Where the wires of three stator slots gather at the core's end, they form a bundle. This part insulates one bundle from the next phase's coil, which crosses it on the outside, and from the bundles beside it, at 30° pitch.

Heights are from the core's end face, radii from the motor's axis, in mm:
- Bundle: radii 49 to 69, heights 4 to 10, over ±13°. Its own coil rises from it at radii 55.75 to 62.25.
- Crossing coil: radii 62.5 to 69, underside at 10.25. Up to height 14.5 its inner side is set back by 2.7.
- Insulating sheet between the two coils: outer face at radius 62.5, lower edge at 10.25. No open joint may remain there.
- Slot liners: 3 high, at 10° pitch, about 4 apart.

Between phases there are 460 V. Allow 150 °C and a varnish dip. Four per motor, 12,000 a year.

The part has to close three sides of a bundle and still let its coil out. I make it a folded cap of 0.25 mm aramid paper, which stands 150 °C and soaks up the varnish that fixes it. It is cut on a steel-rule die and folded over a form.

The roof lies at heights 10 to 10.25 and so fills the gap under the crossing coil. A notch in it, open toward the axis, lets the bundle's own coil rise. Two legs go down to the core in the spaces between the slot liners. Their outer faces lie at ±15°, halfway to the next bundles. Roof and legs run from radius 48.3 to 70, past the copper at both ends.

At the notch's outer end a lip folds up and laps the insulating sheet by 4 mm. It is slit into five tabs, each 6.3 mm wide at its own straight fold, and the folds follow the round sheet. The tabs' corners reach radius 62.8, inside the 65.2 that the set-back coil leaves free.

A flat lip, 31 mm wide on one straight fold, would not close the joint. It would touch the sheet only in the middle and stand off by 1.9 mm at its ends; there the bundle would face the crossing coil through 4.5 mm of open air. A tab's corners stand off by less than 0.1 mm, which the varnish fills. The slits are closed at the fold and open to less than 0.5 mm at the top, where the sheet stands behind them.

The model, in OpenSCAD:

```openscad
// Outer knuckle paper V.

$fn = 96;

YOKE_R = 77.5;
MOTOR_POLES = 4;
PHASES = "UVW";
COIL_IN_R = 49;
TIER = 6.5;
PHASE_PAPER = 0.25;
COIL_NECK = 10;
PAPER_IN_R = 48.3;
PAPER_OUT_R = 70;
PAPER_LAP = 4;
LIP_TABS = 5;
LIP_TAPER = 0.25;  // at each edge of a tab: the slits open as the tabs fold up
COIL_ARCH = COIL_NECK + PHASE_PAPER;
PAPER_FOLD = 2 * PHASE_PAPER;
POLE_ARC = 360 / MOTOR_POLES;
BELT_ARC = POLE_ARC / len(PHASES);
eps = 0.01;

// Inner radius of a phase's tier. The last phase lies innermost.
function tier_r(phase) =
    COIL_IN_R + (len(PHASES) - 1 - search(phase, PHASES)[0]) * (TIER + PHASE_PAPER);

function polar(radius, angle) = [radius * cos(angle), radius * sin(angle)];

// Points of an arc about a centre, from one angle to another.
function arc(centre, radius, start, end, steps = $fn / 4) =
    [for (i = [0:steps]) centre + polar(radius, start + (end - start) * i / steps)];

// Corners, then their mirror images about the second axis.
function both_sides(corners) =
    concat(corners, [for (i = [len(corners) - 1:-1:0]) [-corners[i][0], corners[i][1]]]);

// A section (r, z), swept round the axis from one angle to another.
module sector(section, start, end) {
    rotate([0, 0, start])
        rotate_extrude(angle = end - start, $fn = 360)
            polygon(section);
}

function band(inner, outer, low, high) =
    [[inner, low], [outer, low], [outer, high], [inner, high]];

// Half the width of the notch in a knuckle paper's top, that far from the axis. The coil rises through it.
function notch_edge(x) =
    x * tan(BELT_ARC / 2) - (PAPER_FOLD + PHASE_PAPER) / cos(BELT_ARC / 2);

phase = "V";

t = PHASE_PAPER;
// Where the lip begins to fold up, so that it touches the phase paper outside the phase's tier.
root = tier_r(phase) + TIER + PHASE_PAPER + PAPER_FOLD;
clear = tier_r(phase) - 3 * TIER;
back = root - PAPER_FOLD;
// The lip's tabs stand side by side round the phase paper, from one side of the notch to the other.
tab_arc = 2 * atan(notch_edge(root) / root) / LIP_TABS;
wide = root * tan(tab_arc / 2) + eps;
top = COIL_ARCH + PAPER_LAP;

// One tab of the lip, with its middle on +X.
module tab() {
    fold = [root, COIL_NECK + PAPER_FOLD];
    intersection() {
        rotate([90, 0, 0])
            linear_extrude(2 * wide, center = true)
                polygon(concat(
                    [[root + 1, COIL_NECK]],
                    arc(fold, PAPER_FOLD, 270, 180),
                    [[back, top], [back + t, top]],
                    arc(fold, PAPER_FOLD - t, 180, 270),
                    [[root + 1, COIL_ARCH]]
                ));
        rotate([90, 0, 90])
            linear_extrude(YOKE_R)
                polygon(both_sides([[wide, 0], [wide, COIL_ARCH + t], [wide - LIP_TAPER, top]]));
    }
}

// One side wall and the top that folds over from it, as far as the middle.
module half_cap() {
    fold = [-PAPER_FOLD, COIL_ARCH - PAPER_FOLD];
    intersection() {
        rotate([0, 0, BELT_ARC / 2])
            rotate([90, 0, 90])
                linear_extrude(YOKE_R)
                    polygon(concat(
                        [[0, 0]],
                        arc(fold, PAPER_FOLD, 0, 90),
                        [[-PAPER_IN_R, COIL_ARCH], [-PAPER_IN_R, COIL_NECK]],
                        arc(fold, PAPER_FOLD - t, 90, 0),
                        [[-t, 0]]
                    ));
        translate([0, -eps, 0])
            cube([YOKE_R, YOKE_R, top]);
    }
}

module cap() {
    difference() {
        intersection() {
            union() {
                half_cap();
                mirror([0, 1, 0]) half_cap();
            }
            sector(band(PAPER_IN_R, PAPER_OUT_R, 0, top), -BELT_ARC, BELT_ARC);
        }
        rotate([0, 0, -90])
            linear_extrude(top)
                // The outer end runs along the tabs' folds.
                polygon(both_sides(concat(
                    [for (k = [0.5:LIP_TABS / 2]) polar((root + eps) / cos(tab_arc / 2), 90 - k * tab_arc)],
                    [[notch_edge(clear), clear]]
                )));
    }
}

union() {
    cap();
    for (k = [0:LIP_TABS - 1])
        rotate([0, 0, (k - (LIP_TABS - 1) / 2) * tab_arc])
            tab();
}
```
